Close the rear end of a brace's ratchet housing, so that grease stays in and wood dust stays out. A fitter must be able to open it with hand tools.

1. Housing: a 29 mm barrel that steps down to a spigot 5.5 mm long with an external M27 x 1 thread. The thread starts 1.5 mm from the step, after a groove.
2. The spindle's tail ends 5.3 mm from the step, inside the spigot, and must turn free.
3. A sliding bar passes beside the barrel, with its face 15 mm from the axis.
4. The part carries no working load, only knocks.
5. It is seen and handled, on damp sites.
6. Quantity: 4,000 a year.

With no working load, free-cutting steel 11SMnPb30 serves. It is turned from bar, knurled and nickel plated.

The bore is 5.7 mm deep over a 5.5 mm spigot, so the rim seats on the barrel's step before the floor touches anything, and the tail runs clear. A relief groove 1.5 mm wide at the bottom lets the threading tool run out. Nearly three turns engage, enough for a cover; a removable locking compound keeps it from working loose.

The outside is 29.4 mm, which clears the sliding bar by 0.3 mm and leaves about 0.8 mm of wall between knurl and relief. The diamonds are 0.3 mm deep and cover the whole length, for a hand or a strap wrench. The floor is 1.6 mm thick.

CAD program (CadQuery, mm):

```python
"""Rear cap."""

import math
import cadquery as cq

KNURL_DEPTH = 0.3
KNURL_HELIX = 30
CAP_TEETH = 54
RELIEF = 1.5
INNER_RELIEF = 0.2
CAP_THREAD = 27
CAP_D = 29.4
CAP_L = 7.3
CAP_DEPTH = 5.7
CAP_ROUND = 0.6


def knurl(d, teeth, z0, z1):
    """A long rod with rows of pointed diamonds from z0 to z1; a piece is trimmed to it."""
    rise = math.pi * d / teeth / 2 / math.tan(math.radians(KNURL_HELIX))
    root = d / 2 - KNURL_DEPTH
    faces = []
    rows = range(math.floor(z0 / rise) - 1, math.ceil(z1 / rise) + 2)

    def node(i, j, r=root):
        return r * math.cos(math.pi * i / teeth), r * math.sin(math.pi * i / teeth), j * rise

    for j in rows:
        for i in range(j % 2, 2 * teeth, 2):
            foot = [node(i - 1, j), node(i, j - 1), node(i + 1, j), node(i, j + 1)]
            faces += [[foot[k - 1], foot[k], node(i, j, d / 2 - 0.02)] for k in range(4)]
    for j, side in ((rows[0], -1), (rows[-1], 1)):
        rim = [node(i, j + side * ((i + j + 1) % 2)) for i in range(2 * teeth)]
        faces += [[rim[k - 1], rim[k], (0, 0, side * 50 * d)] for k in range(2 * teeth)]

    shell = cq.Shell.makeShell(
        [
            cq.Face.makeFromWires(cq.Wire.makePolygon([cq.Vector(*p) for p in corners], close=True))
            for corners in faces
        ]
    )
    return cq.Workplane(obj=cq.Solid.makeSolid(shell))


cap = (
    cq.Workplane("XZ")
    .moveTo(0, CAP_DEPTH)
    .lineTo(0, CAP_L)
    .lineTo(CAP_D / 2 - CAP_ROUND, CAP_L)
    .tangentArcPoint((CAP_D / 2, CAP_L - CAP_ROUND), relative=False)
    .lineTo(CAP_D / 2, 0)
    .lineTo(CAP_THREAD / 2, 0)
    .lineTo(CAP_THREAD / 2, CAP_DEPTH - RELIEF)
    .lineTo((CAP_THREAD + INNER_RELIEF) / 2, CAP_DEPTH - RELIEF)
    .lineTo((CAP_THREAD + INNER_RELIEF) / 2, CAP_DEPTH)
    .close()
    .revolve(360, (0, 0, 0), (0, 1, 0))
    .intersect(knurl(CAP_D, CAP_TEETH, 0, CAP_L), clean=False)
)

result = cap
```
